Main shell of a plug-in mains supply, 20,000 a year, indoors. Datum: front middle; x thickness, y rearward, z width, mm.

Bay: 41.2×85.2 clear. Body: 40×84×215. Bay key: 2 thick, x −6.5, low-z side, last 15.

Floor: M3 board posts at y 24.8, z −33.5, −17, 33.5; (91, 16.5), (153, −33.5), (155.5, 33.5), (196, −33.5). Board underside x −15; its contact tongue, z −37.5 to −2.2, runs out through the rear to y 225. M4 earth stud (26.5, −2). Front-frame rivets y 5.5, z −10, 10, 22. Contact springs y 12.5, z 0, ±32.

Both walls (x, y): lid screws (14.7, 34), (14.7, 178); frame rivets (15.5, 16). Front-cover hooks y 7: x ±14.3 high-z, ±6 low-z.

High-z wall: latch screws (±5, 39.5); barbs x ±9.5, y 2.3–9.3; spring (0, 12.5).

Fan 40×40×28, holes on 32 square, centre z 20.4, outlet y 214.2. Rear lid screw x 10, z −5. Outward pull 80 N.

The shell must carry every part and leave its inside open for assembly, so I make it a channel. Galvanised steel, 0.8 thick, stamped in a progressive die, suits the volume and earths the case.

The fan is as thick as the body, so the floor is cut away round it. The high-z wall runs on over the fan and folds down as its grille, with 4.8 square vents. A 3 mm lip stiffens that wall at the fan's rounded corner. A second lip closes the rear below the board.

Pads 0.6 high on the floor and low-z wall fill the bay's gap there. They keep the floor springs from being crushed and the barbs engaged. The keyway is 2.4 wide and starts 16 from the grille's outer face; the wall ends 0.8 short of that face, so the slot is 15.2 long.

Countersinks are 120°: a 5.2 head over a 3.2 hole goes 0.58 deep, within the sheet. Each spring gets a 7 wide bridge between two slots. The barb slots open to the front, so the latch can slide in with the front frame.

The part in CadQuery (millimetres):

```python
"""Base."""

import math
import cadquery as cq

T, BEND = 0.8, 0.8  # sheet and inner bend radius
HX, HZ, LENGTH = 20, 42, 215
IX, IZ = HX - T, HZ - T  # inside of the skins
WALL_X = 18.6  # free edge of the base's walls
RELIEF = 1.2
SCREW_X, SCREW_YS = 14.7, (34, 178)  # cover screws
RIVET_X, RIVET_Y = 15.5, 16
FOOT_RIVET_Y, FOOT_RIVET_ZS = 5.5, (22, 10, -10)
M3_HEAD = 5.2
M3_CLEAR = 3.2
SINK_ANGLE = 120
RIVET_HOLE = 2.5
RIVET_HEAD = 4.2
PEEP_AT, PEEP_R = (4.5, 160), 3.2  # half-round hole in the upper wall
VENT = 4.8
VENT_PITCH = 5.8
PAD_D, PAD_H, PAD_YS, PAD_Z = 4, 0.6, (15, 170), 22  # pads on the lower wall and floor take up the bay's play against latch and springs
KEY_XS, KEY_L = (-7.7, -5.3), 16  # keyway for a tab of the bay: upside down, the module stops before its fingers touch anything
REAR_GAP, REAR_SCREW = 0.3, (10, -5)  # gap from the rear lip to the board's tongue; screw through the foot of the fan's grille into the lid
SPRING_Y, SPRING_PITCH = 12.5, 32
BRIDGE, SLOT_W, SLOT_L = 7, 2, 10  # each spring wraps the bridge between two slots
BLADE_SCREW_X, BLADE_SCREW_Y = 5, 39.5  # into tapped collars of the blade
BARB_X = 9.5
HOOKS = [(-14.3, 1), (14.3, 1), (-6, -1), (6, -1)]  # x and wall
WINDOW_Y, WINDOW_W, WINDOW_L = 7, 4.6, 3
EARTH_STUD = (26.5, -2)
STUD_D = 4
SEAT_D = 10
SEAT_H = 0.7
FAN_S = 40
FAN_T = 28
FAN_P = 32
FAN_Z, FAN_Y = IZ - BEND - FAN_S / 2, LENGTH - T
CUT_Y, CUT_Z = FAN_Y - FAN_T - 0.4, FAN_Z - FAN_S / 2 - 0.4  # both skins are cut away round it
REAR_CORNER = FAN_Y - T - BEND - RELIEF
FAN_LIP = 3
STANDOFF_D = 4.2
STANDOFF_L = 5
BOARD_X = -HX + STANDOFF_L
BOARD_SCREWS = [(24.8, -17), (24.8, 33.5), (155.5, 33.5), (153, -33.5), (196, -33.5), (24.8, -33.5), (91, 16.5)]


def across(y):
    """The x-z plane at y; it faces the front."""
    return cq.Workplane("XZ", origin=(0, y, 0))


def on_wall(x, y, side):
    return cq.Location(cq.Plane((x, y, side * HZ), (1, 0, 0), (0, 0, side)))


def on_floor(y, z):
    return cq.Location(cq.Plane((-HX, y, z), (0, 1, 0), (-1, 0, 0)))


COVER_SCREWS = [(SCREW_X, y, side) for y in SCREW_YS for side in (1, -1)]
BLADE_SCREWS = [(s * BLADE_SCREW_X, BLADE_SCREW_Y, 1) for s in (-1, 1)]
WALL_RIVETS = [on_wall(RIVET_X, RIVET_Y, side) for side in (1, -1)]
FLOOR_RIVETS = [on_floor(FOOT_RIVET_Y, z) for z in FOOT_RIVET_ZS]
WALL_SPRING = on_wall(0, SPRING_Y, 1) * cq.Location((0, 0, 0), (0, 0, 1), 90)
FLOOR_SPRINGS = [on_floor(SPRING_Y, k * SPRING_PITCH) for k in (1, 0, -1)]
FAN_SCREWS = [(x * FAN_P / 2, FAN_Z + z * FAN_P / 2) for x in (-1, 1) for z in (-1, 1)]
REAR_SEAT = cq.Location(cq.Plane((REAR_SCREW[0], LENGTH, REAR_SCREW[1]), (1, 0, 0), (0, 1, 0)))
PADS = [*[on_wall(0, y, -1) for y in PAD_YS], *[on_floor(y, s * PAD_Z) for y in PAD_YS for s in (-1, 1)]]
EARTH_SEAT = cq.Location(cq.Plane((-IX, *EARTH_STUD), (0, 1, 0), (1, 0, 0)))


def block(xs, ys, zs):
    """A box between two values on each axis."""
    centre = tuple(sum(span) / 2 for span in (xs, ys, zs))
    return cq.Workplane("XY", origin=centre).box(*(abs(a - b) for a, b in (xs, ys, zs)))


def folded(work, corners, t=T, bend=BEND):
    """The section of a strip that is bent at right angles, from the corners of its outer skin."""
    points = [cq.Vector(p) for p in corners]
    ways = [(b - a).normalized() for a, b in zip(points, points[1:])]
    inward = [ways[0].cross(ways[1]).cross(way) * t for way in ways]
    bends = list(enumerate(points[1:-1]))
    work = work.moveTo(points[0].x, points[0].y)
    for k, corner in bends:
        start = corner - ways[k] * (bend + t)
        end = corner + ways[k + 1] * (bend + t)
        work = work.lineTo(start.x, start.y).tangentArcPoint(end, relative=False)
    inner_end, inner_start = points[-1] + inward[-1], points[0] + inward[0]
    work = work.lineTo(points[-1].x, points[-1].y).lineTo(inner_end.x, inner_end.y)
    for k, corner in reversed(bends):
        start = corner + ways[k + 1] * (bend + t) + inward[k + 1]
        end = corner - ways[k] * (bend + t) + inward[k]
        work = work.lineTo(start.x, start.y).tangentArcPoint(end, relative=False)
    return work.lineTo(inner_start.x, inner_start.y).close()


def spring_slots(seats):
    offset = (BRIDGE + SLOT_W) / 2
    places = [seat * cq.Location((s * offset, 0, 0)) for seat in seats for s in (-1, 1)]
    return cq.Workplane("XY").pushPoints(places).box(SLOT_W, SLOT_L, 3 * T)


def countersinks(body, seats, hole, head):
    return body.copyWorkplane(cq.Workplane("XY")).pushPoints(seats).cskHole(hole, head, SINK_ANGLE, 2 * T)


def emboss(body, seats, d, h):
    cone = cq.Solid.makeCone(d / 2 + h, d / 2, h)
    for seat in seats:
        body = body.union(cq.Workplane(obj=cone.moved(seat)))
    for seat in seats:
        body = body.cut(cq.Workplane(obj=cone.moved(seat * cq.Location((0, 0, -T)))))
    return body


def vents(y, middle_z, size, pitch, count, loaded):
    """A field of vents that keeps clear of the loaded places."""
    middle = (count - 1) / 2
    spots = [((i - middle) * pitch, middle_z + (k - middle) * pitch) for i in range(count) for k in range(count)]
    clear = [p for p in spots if all(math.dist(p, s) > VENT_PITCH - 0.4 for s in loaded)]
    return across(y).pushPoints(clear).rect(size, size).extrude(-T).edges("|Y").fillet(T / 2)


rear_x, past_bend = HX - 0.2, T + BEND + 0.5

base = folded(across(0), [(WALL_X, HZ), (-HX, HZ), (-HX, -HZ), (WALL_X, -HZ)]).extrude(-FAN_Y)
base = base.cut(block((-HX, HX), (CUT_Y, LENGTH), (CUT_Z, HZ)))
base = base.union(block((past_bend - HX, WALL_X), (CUT_Y, CUT_Y + RELIEF), (IZ, HZ)))

# the upper wall runs on over the fan and folds down as its grille
grille = folded(
    cq.Workplane("YZ"), [(CUT_Y + RELIEF, HZ), (LENGTH, HZ), (LENGTH, FAN_Z - FAN_S / 2)]
).extrude(rear_x, both=True)
base = base.union(grille)
base = base.cut(block((HX - past_bend, HX), (CUT_Y, REAR_CORNER + RELIEF), (IZ, HZ)))
fan_lip = folded(
    across(CUT_Y + RELIEF), [(HX - past_bend, HZ), (HX, HZ), (HX, HZ - FAN_LIP)]
).extrude(CUT_Y + RELIEF - REAR_CORNER)
base = base.union(fan_lip)
base = base.cut(vents(FAN_Y, FAN_Z, VENT, VENT_PITCH, 6, FAN_SCREWS))
foot = (
    across(FAN_Y)
    .center(*REAR_SCREW)
    .rect(2 * M3_HEAD, 2 * (FAN_Z - FAN_S / 2 - REAR_SCREW[1] + 1))
    .extrude(-T)
    .edges("|Y and <Z")
    .fillet(1)
)
base = base.union(foot)
base = base.cut(across(FAN_Y).pushPoints(FAN_SCREWS).circle(4.3 / 2).extrude(-T))

# a lip of the floor closes the rear under the board
base = base.cut(block((-HX, past_bend - HX), (REAR_CORNER, FAN_Y), (-HZ, CUT_Z)))
rear_lip = folded(
    cq.Workplane("XY", origin=(0, 0, CUT_Z)),
    [(-HX, REAR_CORNER), (-HX, FAN_Y), (BOARD_X - REAR_GAP, FAN_Y)],
).extrude(past_bend - HZ - CUT_Z)
base = base.union(rear_lip)
base = base.cut(block(KEY_XS, (LENGTH - KEY_L, LENGTH), (-HZ, -IZ)))

base = emboss(base, PADS, PAD_D, PAD_H)
base = emboss(base, [EARTH_SEAT], SEAT_D, SEAT_H)
floor = cq.Workplane("YZ", origin=(-HX, 0, 0))
base = base.cut(floor.pushPoints(BOARD_SCREWS).circle(STANDOFF_D / 2).extrude(T + SEAT_H))
base = base.cut(
    cq.Workplane("YZ", origin=(-HX, 0, 0)).pushPoints([EARTH_STUD]).circle(STUD_D / 2).extrude(T + SEAT_H)
)

# slots for the barbs, open to the front
for s in (-1, 1):
    x = s * (BARB_X - 0.2)
    base = base.cut(block((x - 1.2, x + 1.2), (0, 10.9), (IZ, HZ)))
peep = (
    cq.Workplane("XY", origin=(*PEEP_AT, IZ))
    .moveTo(0, -PEEP_R)
    .threePointArc((PEEP_R, 0), (0, PEEP_R))
    .close()
    .extrude(T)
)
base = base.cut(peep)

windows = [on_wall(x, WINDOW_Y, side) for x, side in HOOKS]
base = base.cut(cq.Workplane("XY").pushPoints(windows).box(WINDOW_W, WINDOW_L, 3 * T))
base = base.cut(spring_slots([WALL_SPRING, *FLOOR_SPRINGS]))
base = countersinks(
    base, [REAR_SEAT, *[on_wall(*screw) for screw in COVER_SCREWS + BLADE_SCREWS]], M3_CLEAR, M3_HEAD
)
base = countersinks(base, WALL_RIVETS + FLOOR_RIVETS, RIVET_HOLE, RIVET_HEAD)

result = base
```
